Between the domed lid of a steam steriliser and the hinged arm that lifts it sits a hub, permanently joined to the lid but separable from the arm, and it may not pierce the lid, which holds 0.26 MPa of steam. Taking the top of the dome as datum, the dome is 4 mm 304 stainless with a 454 mm outer radius, and the arm's flat underside lies 15.2 mm above, with three 8 mm holes for M6 screws on an 18 mm radius, one of them straight toward the hinge, so that the arm can be shifted 1 mm each way before it is tightened. A 60 N pull at the lid's edge, 475 mm from the hinge, reaches the hub, 260 mm from it, as 110 N; the place is warm and damp, and 1,500 hubs are needed a year.

With only 110 N to carry, the hub is sized by its screws and its weld. I turn it from 60 mm bar of 304 stainless, the same metal as the lid, so the two weld together directly.

Its foot is a ring 3 mm wide round a recess 5 mm deep. A flat disc would touch the dome only at its middle and stand off at the edge, where the weld goes. The ring touches all round, and the dome rises just 0.8 mm into the recess.

Above the recess 11 mm of metal remains for three M6 threads, nearly two diameters deep. They end in the recess, so the pressure wall stays whole. The top is flat, so the arm can slide on it while the lid is set.

An 18 mm bore runs through the middle. Recess and bore are both cut from the foot's side, and the hub is then parted off.

CAD program (OpenSCAD, mm):

```openscad
// Lid hub. z = 0 is its foot, 0.8 mm below the top of the dome; y points to the hinge.

$fn = 96;

HUB_D = 60;
HUB_H = 16;
HUB_RIM = 3;
HUB_RECESS = 5;
HUB_BORE = 18;
HUB_BOLT_R = 18;

eps = 0.01;

module holes(d, depth, points) {
    for (p = points)
        translate([p[0], p[1], -eps])
            cylinder(d = d, h = depth + 2 * eps);
}

module turned(profile) {
    rotate_extrude()
        polygon(profile);
}

HUB_BOLTS = [for (a = [90, 210, 330]) HUB_BOLT_R * [cos(a), sin(a)]];

r = HUB_D / 2;

module hub() {
    difference() {
        turned([
            [r - HUB_RIM, 0],
            [r, 0],
            [r, HUB_H],
            [HUB_BORE / 2, HUB_H],
            [HUB_BORE / 2, HUB_RECESS],
            [r - HUB_RIM, HUB_RECESS]
        ]);
        holes(6, HUB_H, HUB_BOLTS);
    }
}

hub();
```
